One of a robot's wrist motors must stand off from its mounting plate, because a belt pulley turns between them on the same axis. Design the piece that holds it. Datum: the plate's face and the shared axis.

The motor's flange sits 64 mm from the plate. It is 60 mm square, with a pilot of 50 × 3 mm and M5 clearance holes on a 70 mm circle, on the diagonals. The plate has M5 threads in the same pattern and two 6 mm dowels, 8 mm proud, 14 mm either side of the axis and 29 mm below it.

The pulley is 42 mm across and reaches 14.5 mm from the plate. Its belt runs straight up, 40.5 mm wide over its two spans. A 28 mm coupling fills the rest of the axis.

Free room from the axis: 34 mm left, 58 right, 37 up, 49 down. The motor weighs 1.45 kg and peaks at 0.85 N m. Yearly: 300.

I take a plain block, 66 mm wide, 68 high and 64 deep, milled from 6061-T6 in two set-ups. It leaves at least 1 mm to the neighbour on the left and 4 mm above.

A 50.04 mm bore runs right through. It centres the motor's pilot and also gives the pulley 4 mm of air all round, so one cut serves both.

The belt leaves through a channel 58 mm wide and 17 mm deep in the foot, open at the top. It clears each span by almost 9 mm. Below it the block stands solid on the plate; above, two 4 mm side walls remain.

Four 5.5 mm holes run the full depth, so the motor's own long M5 screws clamp motor and block to the plate together. The upper two pass the belt with 2 mm to spare. Two dowel holes, 9 mm deep with 0.03 mm of play, put the motor back on the axis after service.

The part in FreeCAD (millimetres):

```python
"""Motor bridge. The shared axis runs along x at y = 0, z = 130, with y to the left and z up.
The plate's face is x = -22, and the motor's flange sits at x = -86."""

import math
import FreeCAD as App
import Part
from FreeCAD import Vector


def ring(d, n, start=0, centre=(0, 0)):
    """n places on a bolt circle."""
    turns = [math.radians(start + 360 * k / n) for k in range(n)]
    return [(centre[0] + d / 2 * math.cos(t), centre[1] + d / 2 * math.sin(t)) for t in turns]


RISE = 130
CLEAR = {3: 3.4, 4: 4.5, 5: 5.5, 6: 6.6, 8: 9, 10: 11, 12: 13.5, 16: 18}
LEAD_IN = 0.8
SLIP = 0.04
PIN_PLAY = 0.03  # of a dowel in the piece that comes off
J6_MOTOR_PILOT, J6_MOTOR_CIRCLE = 50, 70
DOWEL = (6, 16)
FORE_AXIS = [(0, RISE)]
CASE_BACK = -10
MOTOR_PLATE_X = CASE_BACK - 12
J6_MOTOR_X = -86
BRIDGE_W = 66
BRIDGE_DOWELS = [(-14, 101), (14, 101)]
BRIDGE_LOW, BRIDGE_HIGH, BELT_ROOF = 95, 163, MOTOR_PLATE_X - 17

X = Vector(1, 0, 0)
length = MOTOR_PLATE_X - J6_MOTOR_X

bridge = Part.makeBox(length, BRIDGE_W, BRIDGE_HIGH - BRIDGE_LOW,
                      Vector(J6_MOTOR_X, -BRIDGE_W / 2, BRIDGE_LOW))

# Belt way, open at the top
belt_way = Part.makeBox(MOTOR_PLATE_X - BELT_ROOF, 58, BRIDGE_HIGH + 10 - (RISE + 6),
                        Vector(BELT_ROOF, -29, RISE + 6))
belt_way = belt_way.makeFillet(8, [e for e in belt_way.Edges if e.BoundBox.XLength > 1])
bridge = bridge.cut(belt_way)

# Motor seat, with a lead-in
seat_r = (J6_MOTOR_PILOT + SLIP) / 2
seat_at = Vector(J6_MOTOR_X, *FORE_AXIS[0])
bridge = bridge.cut(Part.makeCylinder(seat_r, length, seat_at, X))
bridge = bridge.cut(Part.makeCone(seat_r + LEAD_IN, seat_r, LEAD_IN, seat_at, X))

# Motor screws
for y, z in ring(J6_MOTOR_CIRCLE, 4, 45, FORE_AXIS[0]):
    bridge = bridge.cut(Part.makeCylinder(CLEAR[5] / 2, length, Vector(J6_MOTOR_X, y, z), X))

# Dowel holes
for y, z in BRIDGE_DOWELS:
    bridge = bridge.cut(Part.makeCylinder((DOWEL[0] + PIN_PLAY) / 2, 9, Vector(MOTOR_PLATE_X, y, z), -X))

result = bridge.removeSplitter()
Part.show(result)
```
